- Turns the rotation of a clockwork arbor into a stroke of 2.5 mm.
- Arbor: a knurled steel seat of 4.05 above a 5 mm shoulder. The shoulder is the datum; a fixed plate lies 3.4 above it.
- Follower: a brass strap 2 thick with a 10 mm eye, its underside 0.49 above the datum. Nothing else holds the strap up.
- A rotating drum passes 0.3 below the datum.
- Load 2 N in use and 8 N at worst, at up to 1.4 turns a second.
- Friction counts: the spring has little to spare. Oil may be missing for years.
- 200 a year.

Since oil may be missing, I pair the brass strap with acetal, which slides on it dry. The load allows it: 8 N on a 9.9 by 2 face is 0.4 MPa.

A stroke of 2.5 needs the seat 1.25 off centre. With a 4 mm hole and a 9.9 disc the thinnest wall is then 1.7, enough for plastic pressed on a knurl. A smaller disc would rub less but would thin that wall.

The strap needs a shelf, so the lowest 0.45 mm widens to an 11.6 lip, just under the strap. The whole piece is 3.2 high and stays 0.2 below the plate. Its underside is flat, because the drum passes close beneath.

At 200 a year a mould would not pay. The disc is turned on its own axis, and a jig holds it off centre while the seat is reamed, so every piece has the same throw.

CAD program (CadQuery, mm):

```python
"""Eccentric."""

import cadquery as cq

PLAY = 0.05  # off a journal
LEAD_IN = 0.3
THROW = 1.25
SEAT_D = 4
ECCENTRIC_R = 5
ECCENTRIC_T = 3.2
ECCENTRIC_LIP = (5.8, 0.45)

lip_r, lip_t = ECCENTRIC_LIP

cam = (
    cq.Workplane("XY")
    .circle(lip_r)
    .extrude(lip_t)
    .edges("%CIRCLE")
    .chamfer(lip_t / 4)
    .faces(">Z")
    .workplane(origin=(0, 0, 0))
    .circle(ECCENTRIC_R - PLAY)
    .extrude(ECCENTRIC_T - lip_t)
    .faces(">Z")
    .edges()
    .chamfer(LEAD_IN)
    .faces(">Z")
    .workplane(origin=(0, 0, 0))
    .pushPoints([(-THROW, 0)])
    .hole(SEAT_D)
)

result = cam
```
